- The last pinion before a servo's output, and the most heavily loaded.
- Axis: a fixed, hardened 2 mm pin. Below is the top face of another gear, taken as height 0; above is a bush at 7.1 mm.
- It drives an output wheel of 33 teeth, module 0.5, 20°, shift -0.4, at 11.25 mm and 2.75:1. That face lies from 0.15 to 3.95 mm.
- A hardened wheel, 2.4 mm thick with a round ground bore of 5.00 mm, is fixed on it from 4.45 to 6.85 mm and must not slip at 1.9 N m.
- Another gear's 9 mm body turns beside it, 9 mm away.
- 0.47 N m at stall, both directions, 230 rpm, greased.
- 20,000 are needed each year.

At 3 mm pitch radius, 0.47 N m makes 157 N on a tooth. With 3.6 mm of full face in mesh, that is about 290 MPa of bending. I choose 42CrMo4, turned, reamed and hobbed, then hardened through to 50 HRC and tempered so that the teeth survive knocks.

The ratio sets 12 teeth of module 0.5. A shift of +0.4 avoids undercut, where 0.3 would be the least, and matches the output wheel. The tips are 7.4 mm across and clear the neighbouring body by 0.8 mm.

The root measures 5.15 mm, so the upper 2.4 mm can be turned down below it to a full round seat. This is ground after hardening to 5.02 mm, 0.02 mm over the wheel's bore, and the shoulder at its foot sets the wheel's height.

The bore is 2.03 mm for a running fit on the pin. At 6.8 mm long, the pinion has 0.3 mm of end play.

The part in CadQuery (millimetres):

```python
"""Third pinion. Origin: the middle of its lower end, 0.05 mm above the top face of the gear below."""

from math import acos, cos, pi, radians, sin, tan
import cadquery as cq


class Gear:
    def __init__(self, module, teeth, shift, backlash, angle=20):
        self.module = module
        self.teeth = teeth
        self.shift = shift
        self.backlash = backlash
        self.angle = angle


ROOT_FILLET = 0.35  # modules
PINION_3 = Gear(0.5, 12, 0.4, 0.01)
PIN_BORE = 2.03
PINION_3_LENGTH, WHEEL_3_FACE, STUB_3 = 6.8, 2.4, 5
PRESS = 0.02
LEAD_IN = 0.3
EDGE = 0.1


def polar(r, angle):
    return (r * cos(angle), r * sin(angle))


def tip_d(gear):
    return gear.module * (gear.teeth + 2 + 2 * gear.shift)


def root_d(gear):
    return gear.module * (gear.teeth - 2.5 + 2 * gear.shift)


def half_tooth(gear, r, thin):
    """Half the angle that a tooth spans at radius r."""
    pitch_r, angle = gear.module * gear.teeth / 2, radians(gear.angle)
    thick = gear.module * (pi / 2 + 2 * gear.shift * tan(angle)) - gear.backlash - thin
    roll = acos(min(1, pitch_r * cos(angle) / r))
    return thick / (2 * pitch_r) + tan(angle) - angle - (tan(roll) - roll)


def tooth_arcs(gear, tip, root, thin=0, hollow=0):
    """Three points on each flank, tip and root of an involute outline; the first tooth lies on +X. The roots are rounded over the height hollow."""
    step = 2 * pi / gear.teeth
    radii = [root / 2 + hollow, (root / 2 + hollow + tip / 2) / 2, tip / 2]
    arcs = []
    for k in range(gear.teeth):
        rise = [polar(r, k * step - half_tooth(gear, r, thin)) for r in radii]
        fall = [polar(r, k * step + half_tooth(gear, r, thin)) for r in reversed(radii)]
        onward = polar(radii[0], (k + 1) * step - half_tooth(gear, radii[0], thin))
        arcs += [rise, [rise[-1], polar(tip / 2, k * step), fall[0]], fall, [fall[-1], polar(root / 2, (k + 0.5) * step), onward]]
    return arcs


def tooth_gaps(gear, length):
    """What the hob takes from a blank."""
    arcs = tooth_arcs(gear, tip_d(gear) + 0.03, root_d(gear), hollow=ROOT_FILLET * gear.module)
    gaps = cq.Workplane("XY").circle(tip_d(gear) / 2 + 0.1).moveTo(*arcs[0][0])
    for _, middle, end in arcs:
        gaps = gaps.threePointArc(middle, end)
    return gaps.close().extrude(length)


def turned(points):
    """A turned piece, from the (diameter, z) points of half its section."""
    half = cq.Workplane("XZ").polyline([(d / 2, z) for d, z in points]).close()
    return half.revolve(360, (0, 0, 0), (0, 1, 0))


def bore(d, z0, z1, edge=EDGE):
    """A bore with both mouths broken, from its upper end down."""
    return [(d + 2 * edge, z1), (d, z1 - edge), (d, z0 + edge), (d + 2 * edge, z0)]


def pinion_outside(gear, length, stub_d, stub_length):
    """A pinion's blank, with its upper end turned down to a seat for the wheel."""
    tip, stub = tip_d(gear), stub_d + PRESS
    return [(tip - 2 * LEAD_IN, 0), (tip, LEAD_IN), (tip, length - stub_length), (stub, length - stub_length), (stub, length - LEAD_IN), (stub - 1.2 * LEAD_IN, length)]


gear = PINION_3
length = PINION_3_LENGTH
stub_d = STUB_3
stub_length = WHEEL_3_FACE

blank = turned(pinion_outside(gear, length, stub_d, stub_length) + bore(PIN_BORE, 0, length))

result = blank.cut(tooth_gaps(gear, length))
```
